- Used in pairs, one on each side of a gripper's base plate, to hang that plate under a robot's forearm.
- Datum: the corner between the plate's side face and the forearm's flat underside.
- Into the forearm: one M3 screw, 5.75 mm out from the plate's face, on the plate's centre line.
- Through the plate: two M3 screws shared by the pair, 5 mm each side of the centre line and 6 mm below the forearm.
- The forearm bracket is 25 mm wide, and the forearm screws of a pair are 14 mm apart. The bracket ends in a half circle of 12.5 mm radius about the midpoint between them.
- Worst load: if the gripper's tip is blocked and the elbow stalls, 1.6 N m tries to tip the plate sideways.
- Indoors. Annual need: 1,200.

Tipping puts one forearm screw in tension: 1600 / 14 = 114 N. The screw sits 4.25 mm from the inner face of the upright leg, so the flange bends with about 490 N mm. At 20 mm wide and 1.5 mm thick, that is 490 / (20 x 1.5² / 6) = 65 MPa. 5052-H32 yields at about 190 MPa, so 1.5 mm is enough. It also keeps the bend small: a 1.5 mm inside radius leaves flat metal for the screws close to the corner.

The piece is laser-cut and bent once. The edge of the flange's hole is 1.15 mm from the bend and those of the leg's holes 1.4 mm, where twice the sheet, 3 mm, is usual. Bending would pull them oval, so all three are drilled in a jig after bending, not cut with the blank. The leg is 10 mm high and the flange 11 mm wide, which leaves 2.4 and 3.65 mm outside their holes. The width of 20 mm stays within the forearm bracket.

The flange's free corners are rounded to 7 mm and the leg's to 2 mm. Two of a pair's four flange corners still stand 0.55 mm past the bracket's round end, which takes nothing from the screws' seats. The piece is symmetrical about its centre line, so the same one fits either side of the plate.

CAD program (build123d, mm):

```python
"""Claw angle, drawn upside down: z counts downward from the forearm's underside. Its flange lies on z = 0 toward +x, under the forearm; its leg lies on x = 0, against the claw's base."""

from build123d import *

T, BEND_R = 2, 2
PATTERN_R = 7
M3_HOLE = 3.2
CLAW_T = 2.5
ANGLE_T, ANGLE_W, ANGLE_LEG, ANGLE_OUT = 1.5, 20, 10, 11
ANGLE_X, ANGLE_DROP = 5, 6


def bent_section(plane, width, height, legs=2, t=T):
    """Section of a channel, or with one leg of an angle: its outside lies on v = 0 and its first leg on u = 0."""
    r = t * BEND_R / T
    with BuildSketch(plane) as section:
        Rectangle(width, height, align=Align.MIN)
        with Locations((t, t)):
            Rectangle(width - legs * t, height, align=Align.MIN, mode=Mode.SUBTRACT)
        fillet([v for v in section.vertices() if abs(v.Y - t) < 1e-6 and v.X < width - t / 2], r)
        fillet([v for v in section.vertices() if abs(v.Y) < 1e-6 and (legs == 2 or v.X < t)], r + t)
    return section.sketch


with BuildPart() as angle:
    extrude(bent_section(Plane.XZ, ANGLE_OUT, ANGLE_LEG, legs=1, t=ANGLE_T), amount=ANGLE_W / 2, both=True)
    fillet(angle.edges().filter_by(Axis.Z).group_by(Axis.X)[-1], 7)
    fillet(angle.edges().filter_by(Axis.X).group_by(Axis.Z)[-1], 2)
    with Locations((PATTERN_R - CLAW_T / 2, 0, ANGLE_T)):
        Hole(M3_HOLE / 2)
    with BuildSketch(Plane.YZ):
        with Locations((-ANGLE_X, ANGLE_DROP), (ANGLE_X, ANGLE_DROP)):
            Circle(M3_HOLE / 2)
    extrude(amount=ANGLE_T, mode=Mode.SUBTRACT)

result = angle.part
```
